The gearbox on a transformer's tap changer also drives a dial that shows the switch position. Its lid closes the case and lets the dial be read. Datum: the output shaft's axis and the lid's joint face; x runs along the case.

- Case rim: a round-ended oval, 150 mm wide, about centres at x 0 and −126, with a 1 mm gasket. M5 threads at (70, 0), (−196, 0), (0, ±70) and (−126, ±70); screw heads are 5 mm high.
- Two 6 mm arbors at x −60 and −126 stand 5.2 mm above the joint, and turn. They are stock dowel pins, whose length may be 0.75 mm over or under. The lid guides their upper ends.
- Dial: on the arbor at x −126, 9 mm below the joint. Its ticks lie at radii 45 to 55 mm, one every 4°, and are read on the side away from the output shaft.
- Sight glass: 36 mm across, 5 mm thick.
- Rain outside, grease inside.
- Output: 300 lids a year.

What has to be closed is a flat oval, so the lid is a 9 mm plate, sand cast in A356 with its upper rim rounded in the mould. A die would not pay at 300 a year. It overhangs the gasket by 5 mm.

Nine millimetres is what the details need. The screw heads sink 5 mm and lie flush, on 4 mm of metal. The glass sits in a 5 mm deep seat, also flush, on a ledge 3 mm wide, and is bonded in with sealant all round, which holds it and keeps the rain out. The arbors run in blind holes of 6.05 mm, 6.5 mm deep with flat bottoms, which leave 2.5 mm of metal above, so no rain gets in. They give 1.3 mm of end play to an arbor of nominal length. The longest stands 5.95 mm above the joint, which leaves it 0.55 mm, less what the gasket gives; in holes 5.5 mm deep it would hold the lid 0.45 mm off its seat.

The 30 mm window is centred at x −170, 44 mm from the dial's axis, and shows the ticks in full. A pointer 8 mm long is left standing in its outer edge, as part of the lid. It reaches in to radius 51, over the outer 4 mm of the ticks, and cannot shift. But it stands 9 mm above them, and they are 3.6 mm apart there, so seen from 11° to one side it points midway between two, and from further round at the wrong one. The dial must be read from straight above or from the end of the case, in line with the pointer, and a label stuck on beside the glass says so.

The model, in CadQuery:

```python
"""Gearbox lid."""

import math
import cadquery as cq

DRAFT = 1.5
STOCK = 3
M5_HOLE = 5.5
BOX_L = 126
BOX_R = 75
LID_R = 80
LID_T = 9
LID_SEAT = 4
DIAL_PINION_TEETH = 12
LAY_TEETH = 108
DIAL_TEETH = 120
LAY_X = -(DIAL_PINION_TEETH + LAY_TEETH) / 2
DIAL_X = LAY_X - (DIAL_PINION_TEETH + DIAL_TEETH) / 2
ARBOR_HOLE = 6.05
WINDOW_X, WINDOW_D, GLASS_D, POINTER_L = -170, 30, 36, 8
BOTH = (1, -1)

LID_SCREWS = [(BOX_R - 5, 0), (5 - BOX_R - BOX_L, 0), *[(x, way * (BOX_R - 5)) for x in (0, -BOX_L) for way in BOTH]]
ARBORS = [(LAY_X, 0), (DIAL_X, 0)]


def lid_casting():
    # the draft starts at the underside of the machining stock
    seat_r = LID_R - STOCK * math.tan(math.radians(DRAFT))
    return (
        cq.Workplane("XY")
        .center(-BOX_L / 2, 0)
        .slot2D(BOX_L + 2 * seat_r, 2 * seat_r)
        .extrude(LID_T, taper=DRAFT)
        .faces(">Z")
        .edges()
        .fillet(3)
    )


def make_gearbox_lid():
    # with a pointer over the position disc's ticks
    tip = POINTER_L - WINDOW_D / 2
    pointer = (
        cq.Workplane("XY")
        .polyline([(tip, 0), (tip - 2 * POINTER_L, 2 * POINTER_L / 3), (tip - 2 * POINTER_L, -2 * POINTER_L / 3)])
        .close()
        .extrude(LID_T)
    )
    window = (
        cq.Workplane("XY")
        .circle(WINDOW_D / 2)
        .extrude(LID_T)
        .cut(pointer)
        .edges("|Z")
        .edges("<X")
        .fillet(3.5)
    )
    # flat-bottomed, and deep enough for the longest stock pin
    arbor_holes = cq.Workplane("XY").pushPoints(ARBORS).circle(ARBOR_HOLE / 2).extrude(6.5)

    return (
        lid_casting()
        .faces(">Z")
        .workplane(origin=(0, 0, 0))
        .pushPoints(LID_SCREWS)
        .cboreHole(M5_HOLE, 10, LID_T - LID_SEAT)
        .cut(arbor_holes)
        .cut(window.translate((WINDOW_X, 0, 0)))
        .faces(">Z")
        .workplane(origin=(WINDOW_X, 0, 0))
        .hole(GLASS_D + 0.3, LID_T - LID_SEAT)
    )


result = make_gearbox_lid()
```
